- Job: carries a soft tyre at one end of a driven axle in the heel of a small toy robot.
- Datum: the wheel's face toward the gearbox, on the axle's centre line. Outward is positive.
- Axle: steel, with a knurled seat 2 mm across that reaches from -0.1 to +3.6 mm. Behind it is a shoulder of up to 3.5 mm diameter.
- Gearbox: at one end of the axle a fixed boss 5.9 mm across, at the other a flat wall; both end at -0.2 mm.
- Tyre: soft elastomer, bore 15.2 mm when free, 20 mm outside, 3.6 mm wide, lying between +0.8 and +4.4 mm.
- Outer limit: the boot's wall at +4.9 mm.
- Load: about 0.5 N of weight at 200 rpm. If the other wheel of the axle hangs free and this one is held, it takes the full 60 mN m.
- Indoors, dry, with house dust.
- 400,000 a year.

The wheel must hold a 2 mm knurl against 60 mN m, which is 60 N at its 1 mm radius. It is injection moulded in acetal, tough enough for a lasting press fit.

The bore is 1.94 mm with a lead-in and ends blind at 3.6 mm. The axle's end stops on that floor, which sets the wheel's place without a gauge. The hub round it is 5 mm across, leaving 1.5 mm of wall.

The rim is 16 mm across, so the 15.2 mm tyre is stretched by 5% and grips. A flange of 17.6 mm, 0.8 mm thick, stops the tyre from creeping toward the gearbox.

Between hub and rim the wheel is hollow from the gearbox side, 2.6 mm deep. That keeps most of hub, web and rim between 1.3 and 1.8 mm, so they cool evenly. The gate lies in a ring sunk 0.5 mm into the outer face, where its stub can't rub on the boot 0.5 mm away.

The model, in CadQuery:

```python
"""Wheel. It is hollow toward the gearbox, and gated on its free face. The axle's end stops on the floor of its bore."""

import cadquery as cq

RIB = 1.3
SNUG = 0.1
LEAD = 0.3  # the chamfer that leads a peg into its hole
WHEEL_D = 16
WHEEL_W = 4.4
WHEEL_CAP = 0.8
AXLE_D = 2
GEAR_DISH = (2.1, 4.2, 0.5)  # the radii and depth of the ring in a gear's or wheel's face in which its gate lies


def turned(profile):
    """A ring or stud from its profile of (radius, place along the axis)."""
    return cq.Workplane("XZ").polyline(profile).close().revolve(360, (0, 0), (0, 1))


def peg_hole(mouth, bottom, d, lead=LEAD):
    """A hole that is d across at its chamfered mouth."""
    r = d / 2
    return turned([(0, mouth - SNUG), (r + lead + SNUG, mouth - SNUG), (r, mouth + lead), (r, bottom), (0, bottom)])


def gear_dish(face):
    inner, outer, depth = GEAR_DISH
    return turned([(inner + 0.1, face - depth), (outer - 0.1, face - depth), (outer, face + 0.1), (inner, face + 0.1)])


r, web = WHEEL_D / 2, WHEEL_W - GEAR_DISH[2] - RIB
wheel = (
    turned([(0, 0), (2.5, 0), (2.6, web), (r - 1.4, web), (r - 1.3, 0), (r + 0.8, 0), (r + 0.8, 0.8), (r, 0.8), (r, WHEEL_W - 0.6), (r - 0.3, WHEEL_W), (0, WHEEL_W)])
    .cut(gear_dish(WHEEL_W))
    .cut(peg_hole(0, WHEEL_W - WHEEL_CAP, AXLE_D - 0.06))
)

result = wheel
```
